We need the piece that a quarter-turn lock swings behind the cabinet's edge to hold the door shut and pull it onto its seal. Measure from the lock's axis. The spindle ends in an 8 mm square that stands 2.8 mm out of a flat shoulder, with an M6 thread in its end for a screw and an 11 mm washer. With the door fully shut, the inner face of the cabinet's flange is level with that shoulder. The flange begins 25 mm from the axis, with an outside corner radius of 2.4 mm, and the side wall stands at 44.8 mm. Before the lock turns, the door stands 2 mm further out on its uncompressed seal. The seal pushes back with about 40 N. Travel is 90°. The cabinet is indoors but may be damp. 500 a year.

With the door still 2 mm too far out, the cam must slip behind the flange, then end flat against it. I cut it from 3 mm S355 by laser and bend the tip once on the brake, since 500 a year don't pay for a press tool.

The flat runs to about 28.5 mm from the axis, past the flange's rounded corner. Beyond it, 13 mm of tip slopes away at 15° and drops 3.4 mm, enough to catch the flange and draw the door in. Corners of 6 mm radius lead it in. The tip reaches 42.6 mm and clears the side wall by 2.2 mm as it swings.

The square hole is 8.2 mm. At 3 mm the plate stands just proud of the spindle's square, so the screw clamps it. Across the hole 10.8 mm of the 19 mm width is left: 40 N x 28.5 mm gives 70 MPa there. Tumbling takes off the laser's edge, and zinc keeps off rust.

CAD program (CadQuery, mm):

```python
"""Lock cam."""

import math

import cadquery as cq

LOCK_SQUARE = 8
CAM_L, CAM_W, CAM_T, CAM_RAMP_L, CAM_RAMP = 29.5, 19, 3, 13, 15
PLAY = 0.2


def make_lock_cam():
    """Its bent tip rides up behind the body's flange and draws the door onto the seal."""
    # the mitre at the knee lengthens the underside and shortens the top
    mitre = CAM_T / 2 * math.tan(math.radians(CAM_RAMP / 2))
    cam = (
        cq.Workplane("YZ", origin=(-CAM_W / 2, 0, 0))
        .moveTo(0, 0)
        .lineTo(-CAM_L - mitre, 0)
        .polarLine(CAM_RAMP_L + mitre, 180 - CAM_RAMP)
        .polarLine(CAM_T, 90 - CAM_RAMP)
        .polarLine(CAM_RAMP_L - mitre, -CAM_RAMP)
        .lineTo(0, CAM_T)
        .close()
        .extrude(CAM_W)
    )
    # inside and outside of the bend
    cam = cam.edges(cq.selectors.NearestToPointSelector((0, -CAM_L, CAM_T))).fillet(2 * CAM_T)
    cam = cam.edges(cq.selectors.NearestToPointSelector((0, -CAM_L, 0))).fillet(3 * CAM_T)
    # corners of the tip
    cam = cam.faces("<Y").edges("not |X").fillet(6)

    disc = cq.Workplane("XY").circle(CAM_W / 2).extrude(CAM_T)
    square = cq.Workplane("XY").rect(LOCK_SQUARE + PLAY, LOCK_SQUARE + PLAY).extrude(CAM_T)
    return cam.union(disc).cut(square)


result = make_lock_cam()
```
